Granite lumps up to 200 mm are crushed against this wear plate with 600 kN, 20,000 times an hour, in a chamber 1000 mm wide; 40 are needed a year. From the foot of a flat bed, a 15-degree undercut ledge 40 mm high holds the plate's lower end, a wedge at the same angle bears on its upper end 700 mm up, between 10 and 72 mm off the bed, and a tongue 40 mm wide, 10 mm high and 300 mm long stands at the centre of the bed; behind the bed the jaw is hollow, its four cells parted by ribs at the middle and 232 mm to either side; the plate opposite has 16 teeth at 62 mm pitch, set evenly about the middle. The outlet end wears first, so the plate must also fit upside down, and it is changed outdoors with a 500 kg hoist and two shackles with 21 mm jaws and 16 mm pins.

To fit either way up, the plate is the same at both ends: each is a 15-degree dovetail, which ledge and wedge force back onto the bed. It is cast in 42CrMo4 with its teeth and hardened.

Fifteen teeth at 62 mm pitch put each tip opposite a root of the sixteen facing it, so that lumps are bent as well as squeezed. The teeth stand 22 mm high on a 63 mm body. At 980 mm wide the plate clears the chamber by 10 mm a side, and it weighs about 370 kg.

The groove for the tongue is 41 mm wide and runs the full length. It is 16 mm deep, so the tongue cannot hold the plate off its bed, and its corners have 6 mm radii against quench cracks. Eight shallow reliefs leave bearing strips on the back. Where their floors meet their walls, the plate could crack in the quench at square corners, so these have 6 mm radii too.

Each end has two sunk lifting eyes between teeth. Their 18 mm webs lie close to the plane of the centre of mass, so the plate hangs nearly plumb.

The model, in build123d:

```python
"""Moving jaw plate. The origin is in the middle of its back, 350 above the foot of the bed; z runs up the plate."""

from math import radians, tan
from build123d import *

TONGUE = (40, 300, 10)  # keeps the moving plate from creeping sideways
TONGUE_GROOVE = (TONGUE[0] + 1, TONGUE[2] + 6, 6)  # in the plate's back: width, depth, and a corner radius against quench cracks
CELLS = 4
CELL_PITCH = 232
PLATE_LENGTH = 700
PLATE_THICK = 85
DOVETAIL = 15
MOVING_HALF = 490
TOOTH_PITCH, TOOTH_HEIGHT, TOOTH_BASE, TOOTH_TIP, TOOTH_R, FIXED_TEETH = 62, 22, 54, 10, 8, 16
MOVING_EYE_X = 4.5 * TOOTH_PITCH
PLATE_EYE_Z = 308
PLATE_EYE_WEB, PLATE_EYE_HOLE = (28, 46), 20  # the web lies in the plane of the centre of mass; for a 2 t shackle, jaw 21 and pin 16
SHACKLE_ROOM, SHACKLE_ROOM_R = 40, 3  # before and behind the web, and open to the plate's end
RELIEF, RELIEF_DEPTH, RELIEF_PITCH = (130, 170, 25), 10, 220  # in the plates' backs
RELIEF_FLOOR_R = 6  # round the reliefs' floors, against quench cracks
SIDES = (1, -1)
X = Vector(1, 0, 0)
Y = Vector(0, 1, 0)
DOWN = (Align.CENTER, Align.CENTER, Align.MAX)


def facing(origin, z_dir, x_dir=None):
    """A place with its z along z_dir."""
    return Plane(origin, x_dir or (Y if abs(z_dir.X) > 0.5 else X), z_dir).location


def prism(outline, xs, radius=0):
    """An outline of the side view, drawn out between two values of x."""
    with BuildPart() as bar:
        with BuildSketch(Plane.YZ.offset(min(xs))):
            Polygon(*outline, align=None)
        extrude(amount=max(xs) - min(xs), dir=X)
        if radius:
            fillet(bar.edges(), radius)
    return bar.part


def drilled(mouths, d, depth):
    """What a drill takes away under each mouth."""
    with BuildPart() as hole:
        Cylinder(d / 2, depth, align=DOWN)
    return [mouth * hole.part for mouth in mouths]


def shackle_room():
    """What a sunk lifting eye leaves free, about its hole along y: a pocket for each ear of the shackle, open toward +z."""
    with BuildPart() as room:
        for y, way in zip(PLATE_EYE_WEB, (-Y, Y)):
            with BuildSketch(Plane.XZ.offset(-y)):
                SlotCenterPoint((0, SHACKLE_ROOM), (0, 0), SHACKLE_ROOM)
            extrude(amount=PLATE_THICK, dir=way)
        fillet(room.edges().filter_by(Axis.Y, reverse=True), SHACKLE_ROOM_R)
        add(drilled([facing(Y * PLATE_THICK, Y)], PLATE_EYE_HOLE, PLATE_THICK))
    return room.part


def jaw_plate(half_width, teeth, eye_x):
    """A reversible toothed plate with dovetail ends: its back on y = 0, its teeth toward +y."""
    end, root = PLATE_LENGTH / 2, PLATE_THICK - TOOTH_HEIGHT
    short, eye = end - PLATE_THICK * tan(radians(DOVETAIL)), shackle_room()
    with BuildPart() as plate:
        with BuildSketch() as section:
            Rectangle(2 * half_width, root, align=(Align.CENTER, Align.MIN))
            with GridLocations(TOOTH_PITCH, 0, teeth, 1):
                Polygon((-TOOTH_BASE / 2, root), (TOOTH_BASE / 2, root), (TOOTH_TIP / 2, PLATE_THICK), (-TOOTH_TIP / 2, PLATE_THICK), align=None)
            fillet(section.vertices().group_by(Axis.Y)[-1], TOOTH_R)
            fillet([v for v in section.vertices().group_by(Axis.Y)[1] if abs(v.X) < half_width - 1], TOOTH_R)
        extrude(amount=end, both=True)
        add(prism([(0, -end), (PLATE_THICK, -short), (PLATE_THICK, short), (0, end)], (-half_width, half_width)), mode=Mode.INTERSECT)
        # Reliefs leave bearing strips on the back
        with BuildSketch(Plane.XZ):
            with GridLocations(CELL_PITCH, RELIEF_PITCH, CELLS, 2):
                RectangleRounded(*RELIEF)
        extrude(amount=-RELIEF_DEPTH, mode=Mode.SUBTRACT)
        fillet([e for e in plate.edges() if abs(e.center().Y - RELIEF_DEPTH) < 0.1], RELIEF_FLOOR_R)
        # Lifting eyes: the shackles go on while the plate stands on its bed, and it hangs plumb from either end
        add([Rot(0, turn, 0) * Pos(s * eye_x, 0, PLATE_EYE_Z) * eye for turn in (0, 180) for s in SIDES], mode=Mode.SUBTRACT)
    return plate.part


def moving_plate_casting():
    return jaw_plate(MOVING_HALF, FIXED_TEETH - 1, MOVING_EYE_X)


width, depth, radius = TONGUE_GROOVE
with BuildPart() as plate:
    add(moving_plate_casting())
    with BuildSketch():
        RectangleRounded(width, 2 * depth, radius)
    extrude(amount=PLATE_LENGTH / 2, both=True, mode=Mode.SUBTRACT)

result = plate.part
```
